Under the levelled plate of a wafer lift, a vertical plunger dips into a slotted sensor when a cassette is seated, and the sensor has to hang from that plate. Take the plunger's axis and the plate's underside as datums. The sensor's two 3.2 holes lie 9.5 to each side of the axis and 20.5 down; with its 1 mm shims, its back needs a face 4.5 in front of the axis. The trip height must adjust by 1 up and down. The plate offers M3 threads 14.5 in front of the axis, at 28 and 106 to the left. A clip on the plunger, 7 across, moves down 4.5 from the plate. All this sits in a frame window that ends 114 to the left and 40 to the right. Only a light cable pulls on it; make 150 a year.

The sensor needs an upright face, and the threads lie well to its left. One sheet does both: 1.5 mm stainless 304, laser cut with a long tail and folded once.

The folded part is 26 wide, a little more than the sensor's hole pitch needs, and hangs 26 below the plate. Its face stands 4.5 in front of the plunger's axis, so the 7 wide clip passes with 1 to spare.

Upright slots with 2 of travel set the trip height. The sensor slides on the face while the strap stays screwed down. Below the slots 2.8 of metal remains.

The tail is a flat strip 10.5 wide against the plate. It starts 4.5 from the face, beyond the bend, and ends 111 to the left, 3 inside the window. Its two screws are 78 apart, so the strap cannot turn on them.

The model, in CadQuery:

```python
"""Sensor strap.

The plate's underside is z = 0, with +z up; the plunger's axis stands at x = 128, y = 37. +x is to the front, -y to the left.
"""

import cadquery as cq

CLEAR = {2: 2.4, 2.5: 2.9, 3: 3.4, 4: 4.5, 5: 5.5, 6: 6.6}
THICK_SHEET = 1.5
ADJUST = 2  # travel in a slotted screw hole
SENSOR_T = 7
SENSOR_BASE = 11
SENSOR_HOLES = 19
STAND_W = 26
PLATE_X = 434.5
HBAR_Y = 128
PLUNGER_V = 37
PRESENCE_X, STRAP_V, STRAP_W, STRAP_SCREWS = 408.5, -74, 15, [(142.5, -69), (142.5, 9)]
SENSOR_SHIM = (3, 6, 1)  # DIN 988; it keeps the strap clear of the plunger's clip
STRAP_Y = HBAR_Y + SENSOR_T / 2 + SENSOR_SHIM[2]

drop = PRESENCE_X - PLATE_X

# folded sheet; the inside radius is one thickness
strap = (
    cq.Workplane("XZ", origin=(0, PLUNGER_V, 0))
    .polyline([
        (STRAP_Y, 0),
        (STRAP_Y + STRAP_W, 0),
        (STRAP_Y + STRAP_W, -THICK_SHEET),
        (STRAP_Y + THICK_SHEET, -THICK_SHEET),
        (STRAP_Y + THICK_SHEET, drop),
        (STRAP_Y, drop),
    ])
    .close()
    .extrude(STAND_W / 2, both=True)
)
strap = strap.edges("|Y and <X and >Z").fillet(2 * THICK_SHEET)
strap = strap.edges(
    cq.selectors.NearestToPointSelector((STRAP_Y + THICK_SHEET, PLUNGER_V, -THICK_SHEET))
).fillet(THICK_SHEET)

arm = cq.Workplane("XY", origin=(STRAP_Y + 3 * THICK_SHEET, STRAP_V, -THICK_SHEET)).box(
    STRAP_W - 3 * THICK_SHEET, PLUNGER_V - STRAP_V, THICK_SHEET, centered=False
)
screws = cq.Workplane("XY").pushPoints(STRAP_SCREWS).circle(CLEAR[3] / 2).extrude(-THICK_SHEET)

# slots set the trip point
slots = (
    cq.Workplane("YZ", origin=(STRAP_Y, PLUNGER_V, drop + SENSOR_BASE / 2))
    .rarray(SENSOR_HOLES, 1, 2, 1)
    .slot2D(ADJUST + CLEAR[3], CLEAR[3], 90)
    .extrude(THICK_SHEET)
)

result = strap.union(arm).cut(screws).cut(slots)
```
